An exoskeleton's wiring crosses its hip as a loop of loose flexible circuits. This part anchors the loop's moving end to the flange that swings with the thigh, and protects the soldered splice there.
- Flange: flat outer face (z = 0), with one M3 thread 49.8 mm straight below the hip axis.
- Fixed walls: a motor cup of 43.5 mm radius inside, on which the circuits' other run lies 0.65 mm high with its tape; a guard of 56 mm radius outside, lined with 0.15 mm of PTFE tape. The part swings between them through 135° and may span up to 40° round the axis, centred on the thread.
- Circuits: five, each 0.1 mm thick and 12 mm wide, arriving from the rear on a 53.6 mm radius, their lower edges at z = 2.
- Flat ribbons, up to 1.2 mm thick, leave toward the front on the same radius.
- Splice: up to 2 mm thick and 13 mm long, to be potted.
- Load: only the pull of the wiring. Need: 120 a year.

The wiring has to enter and leave along a curve, so the holder is a curved block with a curved slot. That is awkward to mill and simple to sinter in PA12, which also insulates the splice.

The block spans 24° and lies between radii of 46.5 and 55.5 mm, so it clears the cup by 3 mm, the circuits on the cup by 2.35 mm and the guard's tape by 0.35 mm. Its slot is 1.2 mm wide on the 53.6 mm radius, above a 2 mm floor that sets the circuits' height. The leaves are bonded into one end and the ribbons into the other, so neither can pull on the solder.

Over the middle 14° the slot widens to 2 mm. That gives 13 mm of length for the splice and its potting. The block is 10 mm high; the 12 mm circuits stand out of its open top by 4 mm. The potting ends there too, so a joint soldered over their full width would stand bare beside the screw's steel head, which reaches the edge of the wide slot, and could short the knee's 36 V to the frame. The circuits' designer is therefore asked to keep the joints to the circuits' lower 7 mm, with the circuits' own insulation left closed above them. The slot is 8 mm deep, so 1 mm of potting covers the joints. One M3 screw through a 3.4 mm hole beside the slot holds it down. It does not keep the block from turning: the hole's 0.2 mm of play and a turn of 1°, which moves the ends out by 0.18 mm, bring it against the guard's tape. So the block is set before the circuits are laid: a 3 mm pin stands between block and cup at each end, the block is pressed against both while the screw is tightened, and the pins are taken out. That keeps the 0.35 mm to the guard's tape.

The model, in CadQuery:

```python
"""Harness clip.

X points forward, Y up and Z outward, with the hip's axis at X = Y = 0.
The flange's outer face, z = 0 in the brief, lies at z = 224 here.
"""

import math
import cadquery as cq

WALL = 2
CLEAR = {3: 3.4, 4: 4.5, 5: 5.5, 6: 6.6}


def polar(radius, angle):
    return radius * math.cos(math.radians(angle)), radius * math.sin(math.radians(angle))


def pair(half):
    return -half, half


HIP_OUT_Z = 216.5
FLANGE_Z = (HIP_OUT_Z, 224)
RIBBON, CLIP_R, CLIP_SPAN, CLIP_TOP, CLIP_SLOT_R, CLIP_SCREW = 1.2, (46.5, 55.5), (258, 282), 234, 53.6, [(0, -49.8)]
SPLICE_THICK = 2
SPLICE_SPAN = (263, 277)


def level(z):
    return cq.Workplane("XY", origin=(0, 0, z))


def sector(inner, outer, start, end, bottom, top):
    middle = (start + end) / 2
    return (
        level(bottom)
        .moveTo(*polar(inner, start))
        .threePointArc(polar(inner, middle), polar(inner, end))
        .lineTo(*polar(outer, end))
        .threePointArc(polar(outer, middle), polar(outer, start))
        .close()
        .extrude(top - bottom)
    )


clip = sector(*CLIP_R, *CLIP_SPAN, FLANGE_Z[1], CLIP_TOP)

slot = (
    level(FLANGE_Z[1] + WALL)
    .circle(CLIP_SLOT_R + RIBBON / 2)
    .circle(CLIP_SLOT_R - RIBBON / 2)
    .extrude(CLIP_TOP - FLANGE_Z[1] - WALL)
)
clip = clip.cut(slot)

splice = sector(*(CLIP_SLOT_R + r for r in pair(SPLICE_THICK / 2)), *SPLICE_SPAN, FLANGE_Z[1] + WALL, CLIP_TOP)
clip = clip.cut(splice)  # the splice's joints end 1 below the top, under potting

screw = level(FLANGE_Z[1]).pushPoints(CLIP_SCREW).circle(CLEAR[3] / 2).extrude(CLIP_TOP - FLANGE_Z[1])
clip = clip.cut(screw)  # tightened with the block against two 3 mm pins on the cup

result = clip
```
